On the lid of an outdoor transformer, a brass gland carries the shaft of a hand knob through a 32.5 mm hole. The gland enters from below and has a shoulder and a rubber seal under the lid. What is wanted is the part that pulls it up tight from above.

Heights are from the lid's top face. The gland's M32 x 1.5 thread runs from 1 mm below it to 12 mm above. A dial ring, fitted afterwards, sits on the gland from 12 mm upwards. A stop under the lid keeps the gland from turning. The joint must stay tight in rain while the knob is worked at up to 5 N m, and must come undone years later with an ordinary spanner. One per transformer, 300 a year.

This is a thin hexagon nut, and the 12 mm under the dial ring sets its height. At 10 mm it holds nearly seven turns of the 1.5 mm pitch and leaves 2 mm free below the ring.

I make it from brass C360, like the gland, so the thread can't rust solid outdoors. Hexagon bar of 41 mm across flats needs only lathe work, and a standard spanner fits. Round the 32.5 mm hole the flats still leave about 4 mm of width over the lid.

The corners are turned down to 46 mm and both ends are chamfered by 1 mm, so no sharp points scrape the lid as the nut is tightened. It needs no locking feature of its own: the gland is kept from turning below, and the knob's torque goes into that stop.

The part in FreeCAD (millimetres):

```python
"""Gland nut."""

import math

import FreeCAD as App
import Part
from FreeCAD import Vector

GLAND_THREAD = (32, -1, 12)
GLAND_NUT, GLAND_NUT_AF = [(46, 0, 10)], 41


def hexagon(af, height):
    """A hexagonal bar with a corner on +x."""
    radius = af / 2 / math.cos(math.radians(30))
    points = [
        Vector(radius * math.cos(math.radians(a)), radius * math.sin(math.radians(a)), 0)
        for a in range(0, 360, 60)
    ]
    outline = Part.makePolygon(points + points[:1])
    return Part.Face(outline).extrude(Vector(0, 0, height))


diameter, _, height = GLAND_NUT[0]

# A round piece with a chamfer at each end
nut = Part.makeCylinder(diameter / 2, height)
nut = nut.makeChamfer(1, [e for e in nut.Edges if isinstance(e.Curve, Part.Circle)])
# Turn the seam to the middle of a flat, where the cut to the hexagon removes it
nut = nut.rotated(Vector(0, 0, 0), Vector(0, 0, 1), 30)

nut = nut.common(hexagon(GLAND_NUT_AF, height))
nut = nut.cut(Part.makeCylinder(GLAND_THREAD[0] / 2, height))

result = nut
Part.show(result)
```
